Each tine of the grab has a curved petal, 8 mm thick, welded across a narrow spine. At its widest the petal reaches 320 beyond the spine's side face, and that free wing would bend. I want it stiffened from behind.

Take the corner where the petal's rear face meets the spine's side as origin. The two faces are square to each other. Across its width the petal is straight; it curves only along the tine. The spine stands 167 high behind the petal here. If a full load rests on half the petals, a wing sees 2.5 kN at its outer edge. Nothing should project past the petal's edge, where the next tine closes. Scrap and wet waste scrape past. Two per tine, 144 a year.

Left bare, the wing has 2,500 × 320 = 0.8 kN m at its root. Even if 300 mm of the 8 mm petal shares that, it works at 250 MPa, before any shock.

A triangular web is the lightest cure, because the moment falls toward the edge. It is laser-cut from 8 mm S355, like the petal in thickness, and needs no bending since the petal is straight across.

It runs 310 along the petal and stops 10 short of its edge. Along the spine it is 135 high, inside the 167 available. With 100 mm of petal acting as a flange, the highest stress is about 50 MPa, near the thin outer end.

Both points are cut off 10 wide, so the weld has metal to end on.

The inner corner is cut off too, 10 × 10 at 45 degrees, because the weld between petal and spine runs through it. If the corner were sharp, a fillet with 6 legs would hold the web 6 off one of the two faces. The cut leaves 125 of web on the spine, which would carry the 0.8 kN m at 38 MPa even without the petal's help.

The model, in build123d:

```python
"""Petal gusset."""

from build123d import *

RIB_GAP = 90
RIB_T = 15
TINE_W = RIB_GAP + 2 * RIB_T
PETAL_T = 8
PETAL_SPANS = [(0, 60, 10, (75, 150, 380)), (0, 10, -52, (380, 372, 310)), (1, -52, -81, (310, 205, 75))]  # arc, from, to, half widths


def outline(*corners):
    """A polygon; a third number rounds that corner."""
    with BuildSketch() as sketch:
        Polygon(*[c[:2] for c in corners], align=None)
        for x, y, r in [c for c in corners if len(c) == 3]:
            fillet(sketch.vertices().sort_by_distance((x, y, 0))[0], r)
    return sketch.sketch


reach = PETAL_SPANS[0][3][2] - TINE_W / 2 - 10
with BuildPart() as gusset:
    # The inner corner is cut off to clear the weld between petal and spine
    extrude(outline((10, 0), (135, 0), (135, 10), (10, reach), (0, reach), (0, 10)), PETAL_T)

result = gusset.part
```
